In a drop-out fuse, a small latch lever must be thrown down the moment the fuse link melts, perhaps after years of waiting. This spring drives it. Positions are from the lever's pivot axis, in the latched state.

- The spring sits round the 10 mm pivot pin, between lever walls 14 mm apart.
- It presses down on the lever's floor, 9.5 mm below the axis. The floor reaches 31 mm ahead.
- It reacts against a fixed roof 14 mm above the axis, which runs from 2 mm behind it to 10 mm ahead.
- The lever swings 70° down, and the spring must still push at the end of that.
- Latched torque: at most 0.65 N·m, because the fuse link holds the lever and may carry little.
- Nothing may need fastening: the pin is slid through last.
- Rain, ice and no maintenance.
- 20,000 a year.

Torque is wanted about a pin that is already there, so a torsion spring round it needs no extra anchor. Each leg simply bears on its face, one on the lever's floor 17.6 mm ahead of the axis and the other under the roof.

The wire is 1.6 mm stainless spring steel, coiled and bent in one operation, because a rusted spring might fail on the one day it is needed.

About 6.1 turns of 13.6 mm mean diameter give roughly 0.23 N·m per radian (190,000 × 1.6⁴ / (64 × 13.6 × 6.1)). The 70° swing then uses up 0.29 N·m, so the spring must be latched with more than that to push to the end, and 0.65 N·m leaves room for it. Half the turns would need 0.57 N·m for the swing alone, almost the whole allowance.

The program draws the spring free, with its legs 145° apart. Wound to its latched shape, with 45° between them, it would only touch both faces and not push at all. Latching presses the legs 100° together, which gives 0.41 N·m, and 0.12 N·m is left after the swing. The wire sees about 1,100 MPa, some 60% of its strength; at the full 0.65 N·m it would see almost 1,800 MPa and take a set.

Latching winds the coil tighter, so it is made 12 mm inside. It is still 11.4 mm inside when latched, 0.7 mm clear of the pin all round. The coil is 12.4 mm long and fits between the walls. Its turns stand 0.18 mm apart when free, which leaves 0.1 mm when latched, so that they don't rub.

CAD program (FreeCAD, mm):

```python
"""Flipper spring in its free shape; latching winds it tighter."""

import FreeCAD as App
import Part
from FreeCAD import Vector
from math import cos, radians, sin

ROOF_Z = 14
FLIPPER_T = 1.5
FLIPPER_Z = -11
TORSION_WIRE, TORSION_R, TORSION_PITCH, TORSION_TURNS, LEG_ANGLES = 1.6, 6.5, 1.7, 6, (7, 38)  # as latched
WIND_UP = 100  # degrees that latching presses the legs together


def polar(length, angle, start=(0, 0)):
    """The point (x, z) that far from start, the angle counted from +z toward +x."""
    return start[0] + length * sin(radians(angle)), start[1] + length * cos(radians(angle))


TORSION_WRAP = 360 * TORSION_TURNS + 180 - sum(LEG_ANGLES)
TORSION_L = TORSION_PITCH * TORSION_WRAP / 360
LEGS = [(z - (TORSION_R + TORSION_WIRE / 2) * cos(radians(a))) / sin(radians(a)) for z, a in zip((-FLIPPER_Z - FLIPPER_T, ROOF_Z), LEG_ANGLES)]
# free, the coil has the same wire and length in fewer, wider turns; the roof's leg is drawn at its latched angle
FREE_WRAP = TORSION_WRAP - WIND_UP
FREE_R = TORSION_R * TORSION_WRAP / FREE_WRAP
FREE_PITCH = 360 * TORSION_L / FREE_WRAP
LEG_ROOTS = [polar(FREE_R, 180 + LEG_ANGLES[0] + WIND_UP), polar(FREE_R, -LEG_ANGLES[1])]
LEG_TIPS = [polar(LEGS[0], 90 + LEG_ANGLES[0] + WIND_UP, LEG_ROOTS[0]), polar(LEGS[1], 90 - LEG_ANGLES[1], LEG_ROOTS[1])]

(root_x, root_z), y = LEG_ROOTS[0], TORSION_L / 2
line = Part.makeHelix(FREE_PITCH, TORSION_L, FREE_R)
line.Placement = App.Placement(
    Vector(0, -y, 0),
    App.Rotation(Vector(root_x, 0, root_z), Vector(root_z, 0, -root_x), Vector(0, 1, 0), "ZXY"),
)
coil = line.Edges[0]
start = coil.FirstParameter
profile = Part.Wire(Part.makeCircle(TORSION_WIRE / 2, coil.valueAt(start), coil.tangentAt(start)))
spring = Part.Wire(coil).makePipeShell([profile], True, True)

# the wire's two end faces lie lowest and highest along y
faces = sorted(spring.Faces, key=lambda f: f.CenterOfMass.y)
legs = []
for end, (x0, z0), (x1, z1) in zip((faces[0], faces[-1]), LEG_ROOTS, LEG_TIPS):
    legs.append(end.extrude(Vector(x1 - x0, 0, z1 - z0)))

result = spring.multiFuse(legs)
Part.show(result)
```
